The load brake of an actuator has three drums in a row, gripped by one wrap spring. This is the middle one. It takes the screw's thrust, 5,000 N either way, and a back-driving torque of 3.6 Nm.

Taken from the drum's mid-plane:
- journal 11.95 mm, with a hardened cross pin of 5 x 30 through both at the mid-plane
- on each end face a needle thrust bearing's washer, 12 to 26 mm across
- drums of 32 mm on both sides, 0.15 mm away from the end faces; the brake's end play lets the unloaded one stand up to 0.45 mm away
- the spring: flat wire 1 mm wide, free bore 31.6; it is pushed on from one end with a twist, and slips on the drums whenever the load is raised

The bearings may stand up to 12 mm apart. Greased, enclosed; 4,000 needed yearly.

The spring must slide from drum to drum without a step, so this one is 32 mm across like its neighbours. Slipping coils and the bearings' washers want a hard, true surface: 16MnCr5, turned, cross-drilled, case hardened and ground all over.

A length of 10 mm gives the spring about ten coils to grip. It leaves 2.5 mm of steel between pin hole and end face, where thrust only presses the metal against the bearing. The pin bears on 5 x 18 mm of hub, so 5,000 N makes 56 MPa. Being 30 long, it ends 1 mm below the surface at each side and can't touch the spring.

Chamfers of 0.3 mm let the coils start on the drum. With the 0.15 mm gap and the next drum's like chamfer the opening is 0.75 mm, less than the wire's width. On the unloaded side end play can widen it to 1.05 mm, but there the chamfers narrow to the wire's 1 mm at a depth of 0.025 mm, so no coil drops in.

CAD program (FreeCAD, mm):

```python
"""Centre hub, along Z from an end face at Z = 0; the drum's mid-plane is at Z = 5."""

import FreeCAD as App
import Part
from FreeCAD import Vector

JOURNAL_D = 12
HUB_D = 32
DRUM_L = 10
LEAD_IN = 0.3
CROSS_PIN_D = 5


def rod(d, z0, z1):
    """A round step between two heights."""
    return Part.makeCylinder(d / 2, abs(z1 - z0), Vector(0, 0, min(z0, z1)))


def cross_hole(part, d, z):
    length = part.BoundBox.XLength + 2
    return part.cut(Part.makeCylinder(d / 2, length, Vector(-length / 2, 0, z), Vector(1, 0, 0)))


def rim(part, d, *heights):
    """The circular edges of one diameter at the given heights."""
    circles = [e for e in part.Edges if isinstance(e.Curve, Part.Circle)]
    return [e for e in circles for z in heights if abs(2 * e.Curve.Radius - d) + abs(e.Curve.Center.z - z) < 1e-4]


def make_ring(d, hole, length):
    return rod(d, 0, length).cut(rod(hole, 0, length))


hub = make_ring(HUB_D, JOURNAL_D, DRUM_L)
hub = hub.makeChamfer(LEAD_IN, rim(hub, HUB_D, 0, DRUM_L))
hub = cross_hole(hub, CROSS_PIN_D, DRUM_L / 2)

result = hub
Part.show(result)
```
